- 4,000 a year, for a small electric slide used indoors where chips fall.
- The part closes the slide's motor side (negative y) and half of its top, leaving a slot for the slider's neck.
- Datum: x from the front block's face, y from the centre plane, z from the bed. The rear block's face is at x 113.5.
- Base: outside at y -17.5, ledge at z 13, with the wall above it at y -15.8. A groove in its wall runs from y -13.2 to -14.6, with its floor at z 13.7; the wall's top is at z 15.
- Slider: reaches y -12 up to z 23.5, narrowing to y -7.3 from z 29.5. Its wings pass at z 36.5.
- Dust strip: lies at z 36 out to y -10.5, held by a 3 x 1 magnet strip centred at y -10.7.
- End blocks: one M2.5 screw each at y -14.2, z 27, entering 5.5.
- Rear block: a rebate from y -14.15 to -16.15, above z 33.55 and 10.2 long, is to be filled.
- No tool load, only handling. When the slider overruns, an end screw pulls with 81 N.

Wall, roof and magnet seat run the full length, so one 6063-T6 extrusion gives them all.

The side wall is 1.5 mm thick, which is enough for handling and for the screw's pull. The roof is 2.2 mm, because the magnet's groove takes 1 mm of it. That groove is 3.3 mm wide, and the magnet lies flush with the deck. The roof ends at y -8, 0.7 mm from the slider's neck.

At the bottom a 1 mm hook drops into the base's groove and keeps the long edge from spreading without any screw along it. The two end screws run in a port extruded at the M2.5 core size, so nothing has to be drilled, only tapped 7 mm deep.

At the rear everything is milled away for 10 mm except a narrow tongue, which fills the rear block's rebate. A fine V-line runs along the outside, level with the screws.

CAD program (build123d, mm):

```python
"""Near side cover."""

import math
from build123d import *

WIDTH = 35
BASE_L = 113.5
PITCH = {2: 0.4, 2.5: 0.45, 3: 0.5}  # ISO metric coarse threads
LEAD_IN = 0.4  # chamfer of bores and spigots
BASE_LEDGE = 13
BASE_TOP = 15
HOOK_Y = 13.9
HOOK_W = 1
HOOK_DROP = 1.1
DECK_Z = 36  # the strip lies here
SHOULDER_Z, SHOULDER_Y, DECK_Y = 35.4, 14.7, 14.1
SIDE_WALL, LIP_Z, SLOT_Y = 1.5, 33.8, 8
MAGNET_Y, MAGNET_W, MAGNET_T, MAGNET_PLAY = 10.7, 3, 1, 0.15
SIDE_PORT, SIDE_PORT_R, SIDE_THREAD = (14.2, 27), 2.3, 7  # M2.5 screw port
SIDE_LINE = 0.8  # width of the groove along each side cover, level with its screws
TONGUE_L = 10
TONGUE_Y = (14.4, 15.9)
DOWN = (Align.CENTER, Align.CENTER, Align.MAX)


def outline(y0, y1, z0, z1, r=0):
    """A rectangle between two pairs of limits, with round corners."""
    with BuildSketch() as sketch:
        with Locations(((y0 + y1) / 2, (z0 + z1) / 2)):
            if r:
                RectangleRounded(abs(y1 - y0), abs(z1 - z0), r)
            else:
                Rectangle(abs(y1 - y0), abs(z1 - z0))
    return sketch.sketch


def disc(y, z, r):
    with BuildSketch() as sketch:
        with Locations((y, z)):
            Circle(r)
    return sketch.sketch


def facing(way, x, spots):
    """Places at (x, y, z) for each spot (y, z), with their own z along +x or -x."""
    return [Location((x, y, z), (0, 90 * way, 0)) for y, z in spots]


def bore(d, depth, lead_in=LEAD_IN):
    """A bore below z = 0, with its lead-in."""
    with BuildPart() as hole:
        Cylinder(d / 2, depth, align=DOWN)
        if lead_in:
            Cone(d / 2, d / 2 + lead_in, lead_in, align=DOWN)
    return hole.part


def screw_port(d):
    """An extruded screw port at the core size of its thread, open toward -y."""
    core = d - PITCH[d]
    with BuildSketch() as port:
        Circle(core / 2)
        Polygon((0, 0), (-2 * d, 2 * d * math.tan(math.radians(32))), (-2 * d, -2 * d * math.tan(math.radians(32))), align=None)
        Circle(1.5 * d, mode=Mode.INTERSECT)
    return port.sketch


def side_cover_section():
    outer, inner, port_y, port_z = WIDTH / 2, WIDTH / 2 - SIDE_WALL, *SIDE_PORT
    hook_z = BASE_TOP + 0.1
    with BuildSketch() as section:
        Polygon((outer, BASE_LEDGE + 0.1), (outer, SHOULDER_Z), (SHOULDER_Y, SHOULDER_Z), (DECK_Y, DECK_Z), (SLOT_Y, DECK_Z),
                (SLOT_Y, LIP_Z), (inner, LIP_Z), (inner, BASE_LEDGE + 0.1), align=None)
        fillet([v for v in section.vertices() if (v.X, v.Y) == (outer, SHOULDER_Z)], 0.9)
        fillet(section.vertices().group_by(Axis.X)[0], 0.4)
        add(outline(MAGNET_Y - MAGNET_W / 2 - MAGNET_PLAY, MAGNET_Y + MAGNET_W / 2 + MAGNET_PLAY, DECK_Z - MAGNET_T, DECK_Z), mode=Mode.SUBTRACT)
        add(outline(HOOK_Y - HOOK_W / 2, inner, hook_z, hook_z + 1.2))
        add(outline(HOOK_Y - HOOK_W / 2, HOOK_Y + HOOK_W / 2, BASE_TOP - HOOK_DROP, hook_z))
        add(disc(port_y, port_z, SIDE_PORT_R))
        add(outline(port_y, inner, port_z - SIDE_PORT_R, port_z + SIDE_PORT_R))
        with Locations(SIDE_PORT):
            add(screw_port(2.5), mode=Mode.SUBTRACT)
        with Locations((outer, port_z)):
            RegularPolygon(SIDE_LINE / 2, 4, mode=Mode.SUBTRACT)
    return section.sketch


def make_far_side_cover():
    with BuildPart() as cover:
        with BuildSketch(Plane.YZ):
            add(side_cover_section())
        extrude(amount=BASE_L)
        with BuildSketch(Plane.YZ.offset(BASE_L)):  # tongue, which lies in the rear block
            add(side_cover_section())
            add(outline(*TONGUE_Y, LIP_Z, DECK_Z), mode=Mode.INTERSECT)
        extrude(amount=TONGUE_L)
        with Locations(*facing(-1, 0, [SIDE_PORT]), *facing(1, BASE_L, [SIDE_PORT])):
            add(bore(2.5, SIDE_THREAD, 0), mode=Mode.SUBTRACT)
    return cover.part


with BuildPart() as cover:
    add(make_far_side_cover())
    mirror(about=Plane.XZ, mode=Mode.REPLACE)

result = cover.part
```
